A bought hand winch sits on this shelf behind a lifter's mast. Take the shelf's centre as datum, with x to the rear. The winch has a flat base, 125 mm long and 90 mm wide, from x = −61 to 64, and three holes for 3/8 inch bolts at (−52, 0), (54, −22) and (54, 22). Underneath, an upright 10 mm bracket plate supports the shelf along the middle from x = −20 to 54, with a tab 30 mm long and 5 mm high at x = 20. Ahead of x = −20 the bracket's edge slopes down at 35° and passes 22 mm below the shelf at the front bolt. The rope pulls the winch upward at x = −20, with 1.6 kN in normal lifting and with 6.8 kN when a hand pushes the crank with 250 N against the upper end stop (204 mm crank, 57:14 gears, rope at a radius of 30.4 mm on the drum). Nuts must be reachable from below. The output is 400 a year.

The winch's base sets the outline: 140 × 92 mm holds all of it with a small margin. The shelf is laser cut from S355, and the corners are rounded by 3 mm.

Most of the rope's pull goes to the single front bolt, 74/106 of it, or about 1.1 kN in normal lifting and 4.8 kN at the end stop. That bolt stands 32 mm ahead of the bracket, so the shelf is a short cantilever there. At 10 mm thick and 92 mm wide it sees about 23 MPa in normal lifting and 100 MPa at the end stop, averaged over the width. S355 yields at 355 MPa, so the shelf holds.

The front nut lies ahead of the bracket's upper edge and the rear nuts on either side of it, so an open-ended spanner reaches all three from the side. The front nut must be held in place before its bolt comes down, as the bracket's sloping edge leaves no room to start it on the bolt's end afterwards. The holes are 10.5 mm for bolts of 9.5 mm.

A slot of 30.3 × 10.3 mm drops over the bracket's tab and sets the shelf square for welding. The tab fills only half the slot's depth, and the rest takes a plug weld.

The model, in CadQuery:

```python
"""Winch shelf."""

import cadquery as cq

PLATE = 10
TAB_PLAY = 0.3
HOLE_3_8 = 10.5
SHELF_L = 140
SHELF_W = 92
WINCH_HOLES = [(-52, 0), (54, -22), (54, 22)]  # from the shelf's middle
SHELF_TAB_X, SHELF_TAB_L = 20, 30  # the bracket's tab in the shelf

shelf = (
    cq.Workplane("XY")
    .rect(SHELF_L, SHELF_W)
    .extrude(PLATE)
    .edges("|Z")
    .fillet(3)
)

tab_slot = (
    cq.Workplane("XY")
    .center(SHELF_TAB_X, 0)
    .rect(SHELF_TAB_L + TAB_PLAY, PLATE + TAB_PLAY)
    .extrude(PLATE)
)
winch_holes = (
    cq.Workplane("XY")
    .pushPoints(WINCH_HOLES)
    .circle(HOLE_3_8 / 2)
    .extrude(PLATE)
)

result = shelf.cut(tab_slot).cut(winch_holes)
```
